Four pillars stand round the racking screw of a breaker truck, at the corners of a 60 x 32 mm rectangle centred on it. They clamp the screw's nut to the truck and carry a support plate 94 mm behind the nut's flange. In front, each passes an 8.5 mm hole through the 10 mm flange and a 5 mm wall to an M8 nut, 6.8 mm high. At the back, an M8 screw enters it by 12 to 14 mm. The nut's body, 46 mm across, lies between the pillars. When the crank hits its end stop, 25 Nm about the screw reach the plate. Production takes 2,400 a year.

Clamping and spacing can be one piece: a shouldered stud in front and a tapped pillar behind.

The corners lie 34 mm from the screw's axis, so the end stop's 25 Nm puts 184 N sideways on each pillar. Over 94 mm that is 17 Nm, or 64 MPa in a 14 mm bar. The same 14 mm leaves 4 mm to the nut's body and gives the flange a broad shoulder.

The M8 end is 24 mm long, for 21.8 mm of flange, wall and nut. Its 6.2 mm relief could not take that bending, so the nut must clamp the shoulder with about 8 kN. The back is tapped 16 mm deep, with the core hole running on, so the longest screw cannot bottom.

Bright-drawn free-cutting steel carries this, and it suits a piece that is mostly threads. It is turned from 14 mm bright bar, whose surface stays as it is, and zinc-plated.

The model, in build123d:

```python
"""Nut pillar."""

import math
from build123d import *

def polar(centre, radius, angle):
    return (centre[0] + radius * math.cos(math.radians(angle)), centre[1] + radius * math.sin(math.radians(angle)))


def heading(a, b):
    return math.degrees(math.atan2(b[1] - a[1], b[0] - a[0]))


ZERO = (0, 0)
SHEET = 4
TRAVEL = 610
RECESS_X = -225
CROSS = 5
NUT_X = RECESS_X + CROSS
NUT_FLANGE = 10
DOG_X = 511
STEADY, GATE_X = 12, DOG_X - 1 - TRAVEL - SHEET  # the support plate's thickness, and the place of its back face along the screw
STEADY_X = GATE_X - STEADY
PITCH, CORE_DEEPER = {3: 0.5, 4: 0.7, 5: 0.8, 6: 1, 8: 1.25, 10: 1.5, 12: 1.75, 16: 2}, 3  # blind holes are drilled three pitches deeper


def level(z=0):
    return Plane.XY.offset(z)


def deflection(a, b, c):
    return (heading(b, c) - heading(a, b) + 180) % 360 - 180


def outline(corners, plane=Plane.XY):
    """A closed outline through corners (u, v) or (u, v, radius)."""
    ends = []
    for a, b, c in zip([corners[-1], *corners], corners, [*corners[1:], corners[0]]):
        radius, turn = (b[2] if len(b) > 2 else 0), deflection(a, b, c)
        back = radius * math.tan(math.radians(abs(turn) / 2))
        ends.append((polar(b, back, heading(b, a)), polar(b, back, heading(b, c)), -math.copysign(radius, turn)))
    with BuildSketch(plane) as sketch:
        with BuildLine():
            for (start, end, radius), following in zip(ends, [*ends[1:], ends[0]]):
                if radius:
                    RadiusArc(start, end, radius)
                if math.dist(end, following[0]) > 1e-6:
                    Line(end, following[0])
        make_face()
    return sketch.sketch


def circles(d, places=(ZERO,), plane=Plane.XY):
    with BuildSketch(plane) as sketch:
        with Locations(*places):
            Circle(d / 2)
    return sketch.sketch


def threaded_end(d, long):
    """Corners of a threaded end below a shoulder at z = 0, with its chamfer and relief."""
    r, root, relief = d / 2, round(d / 2 - 0.75 * PITCH[d], 1), math.ceil(2 * PITCH[d])
    return [(0, -long), (root, -long), (r, r - root - long), (r, -relief), (root, -relief), (root, 0)]


def cut(sketch, depth=None):
    """Cuts right through, or to a depth along the sketch's normal."""
    extrude(sketch, amount=depth or 2000, both=depth is None, mode=Mode.SUBTRACT)


def drill(d, places=(ZERO,), plane=Plane.XY, depth=None):
    cut(circles(d, places, plane), depth)


def core_size(d):
    return round(d - PITCH[d], 1)


def tap(d, places=(ZERO,), plane=Plane.XY, depth=None):
    """A thread right through, or to a depth, with its core hole running on."""
    drill(d, places, plane, depth)
    if depth:
        drill(core_size(d), places, plane, depth + math.copysign(CORE_DEEPER * PITCH[d], depth))


long = STEADY_X - NUT_X - NUT_FLANGE
with BuildPart() as part:
    revolve(outline([*threaded_end(8, 24), (7, 0), (7, long - 0.5), (6.5, long), (0, long)], Plane.XZ))
    tap(8, plane=level(long), depth=-16)

result = part.part
```
